The top hoop of a mixer's front guard closes the gap between guard and machine head. Datum: the centre of the head's round nose, at the head's lower edge, x to the rear.

The nose has a 170 mm outside radius in front and runs into flat sides at y = ±168 mm. The hoop's middle lies 6 mm above the datum. Its ends meet two upright guard legs of 5 mm wire at x = −12 mm, y = ±177 mm. Three ribs cross beneath it, one straight ahead and one 28 degrees to either side.

The guard swings up about a cross axis at x = −2 mm, 83 mm above the hoop, and the hoop must never touch the head. No opening may exceed 20 mm. Bakers lift the guard with up to 40 N, 120,000 times, and wipe it wet over open dough. 300 a year.

Over dough and under a wet cloth I want bare stainless, so the hoop is 304 wire, bent on the wire bender and polished. At 5 mm it matches the legs, which makes the TIG welds between equal sections.

A single arc is the simplest bend that joins the two legs round the nose. A radius of 177.4 mm, centred almost on the nose's own centre, puts the wire's middle 177 mm ahead of the datum. That leaves 4.5 mm between wire and nose in front and about 6.5 mm at the sides: too little for a finger, but enough for the wire's spring. The swing's axis is higher up, so the front of the hoop first moves outward as the guard rises, and the gap grows.

The arc covers 170 degrees. Each end stops 2.55 mm short of the leg's middle, so it butts against the leg's surface, ready to weld.

CAD program (OpenSCAD, mm):

```openscad
// Hoop A, the top one. The origin lies 137 mm ahead of the datum and 6 mm above it, level with the wire's middle; x runs to the rear.

$fn = 96;

GUARD_Y = 177;
WIRE = 5;
GRILLE_X = 125;
HOOP_PITCH = 11;
// the guard falls straight to its sixth hoop, then curves down
DOME_START = 40;
DOME_SLOPE = 27;
DOME_KNEE = 5;
DOME_R = 215;

function hoop_reach(i) =
    let (drop = max(0, i - DOME_KNEE) * HOOP_PITCH)
    DOME_START + min(i, DOME_KNEE) * HOOP_PITCH / tan(DOME_SLOPE)
        + sqrt(pow(DOME_R, 2) - pow(DOME_R * cos(DOME_SLOPE) - drop, 2))
        - DOME_R * sin(DOME_SLOPE);

// Centre and radius of a hoop that runs from one grille to the other.
function hoop_circle(i) =
    let (
        reach = hoop_reach(i),
        centre = (pow(GRILLE_X, 2) + pow(GUARD_Y, 2) - pow(reach, 2)) / (2 * (GRILLE_X + reach))
    )
    [centre, centre + reach];

module hoop(i, d) {
    circle_i = hoop_circle(i);
    centre = circle_i[0];
    radius = circle_i[1];
    start = atan2(GUARD_Y, GRILLE_X - centre) + (WIRE / 2 + 0.05) / radius * 180 / PI;

    translate([centre, 0, 0])
        rotate([0, 0, start])
            rotate_extrude(angle = 360 - 2 * start, $fn = 360)
                translate([radius, 0])
                    circle(d = d, $fn = 96);
}

i = 0;
d = WIRE;

hoop(i, d);
```
